We need the carrier for three stud diodes of a rectifier that spins with an alternator shaft. It is also their heat sink and their common live pole. Datum: the shaft axis, with angles from the part's centre line.

- Diodes at 60, 30 and −15° on radius 80: 6.35 mm studs, hexagons 18.5 over the corners. Each stud is 11.1 long and must also pass a 0.97 washer and a 6.8 lock nut.
- M6 bolts at 75, 0 and −75° on the same radius. Any of them may take the field cable.
- Round areas of 15 mm at 45, 15 and −30° on that radius stay open.
- An identical part, turned by 180°, is the other pole. Keep at least 5.5 mm between them.

The three diodes take turns to carry 70 A and give off 25 W each into moving air. Each pulls outward with 85 N. Stay inside radius 110, and under 100 g apiece. We use 40,000 a year.

The part must conduct, spread heat and stay thin enough for the stud. Copper of 2 mm does this: with washer and nut it uses 9.8 of the stud's 11.1 mm, and the plate weighs about 85 g.

The outer radius of 92 leaves 2.7 mm outside the hexagons. The ends lie 13 mm from the line between the poles, so the two poles stand 26 mm apart. Openings of 16.5 clear the 15 mm areas. The tightest section, beside the opening at 15°, keeps webs of 3.75 and 2.3 mm, or 12 mm². Two diodes can feed through it, 57 A rms, which gives 4.7 A/mm².

At 40,000 a year the plate is pierced and blanked from strip, so no web is narrower than the sheet is thick. Outer end corners have a 10 mm radius, and corners along the inner edge 1 mm. That edge also has three recesses. Tin keeps the bolted contacts sound.

CAD program (CadQuery, mm):

```python
"""Plate."""

import math

import cadquery as cq

PLATE_T, PLATE_RO, PLATE_RI = 2, 92, 65
PLATE_END, PLATE_CORNER_R, PLATE_EDGE_R = 13, 10, 1
PITCH_R = 80
DIODE_ANGLES, DIODE_HOLE = (60, 30, -15), 6.6
BOLT_ANGLES, BOLT_HOLE = (75, 0, -75), 6.4  # M6 bolts of the exciter's carrier, ISO 273 fine
OPENING_ANGLES, OPENING_D = (45, 15, -30), 16.5
NOTCH_ANGLES, NOTCH_PITCH_R, NOTCH_D = (70, 10, -50), 62.5, 16
RECESS_X, RECESS_D = 60, 25


def polar(radius, angles):
    return [(radius * math.cos(math.radians(angle)), radius * math.sin(math.radians(angle))) for angle in angles]


PLATE_HOLES = [(at, d) for angles, d in ((DIODE_ANGLES, DIODE_HOLE), (BOLT_ANGLES, BOLT_HOLE), (OPENING_ANGLES, OPENING_D))
               for at in polar(PITCH_R, angles)]

end_y = math.sqrt(PLATE_RO**2 - PLATE_END**2)

# x points inward here, which keeps the seams of the round cuts off the plate
inner = (
    cq.Workplane(cq.Plane(origin=(0, 0, 0), xDir=(-1, 0, 0), normal=(0, 0, 1)))
    .circle(PLATE_RI)
    .extrude(-PLATE_T)
    .pushPoints(polar(-NOTCH_PITCH_R, NOTCH_ANGLES))
    .circle(NOTCH_D / 2)
    .extrude(-PLATE_T)
    .pushPoints([(-RECESS_X, 0)])
    .circle(RECESS_D / 2)
    .extrude(-PLATE_T)
)

plate = (
    cq.Workplane("XY")
    .moveTo(PLATE_END, -end_y)
    .threePointArc((PLATE_RO, 0), (PLATE_END, end_y))
    .close()
    .extrude(-PLATE_T)
    .edges("|Z")
    .fillet(PLATE_CORNER_R)
    .cut(inner)
)

# the corners along the inner edge, none of which lies beyond the recess
plate = (
    plate.edges("|Z")
    .filter(lambda edge: math.hypot(edge.Center().x, edge.Center().y) < RECESS_X + RECESS_D / 2)
    .fillet(PLATE_EDGE_R)
)

for at, d in PLATE_HOLES:
    plate = plate.pushPoints([at]).hole(d)

result = plate
```
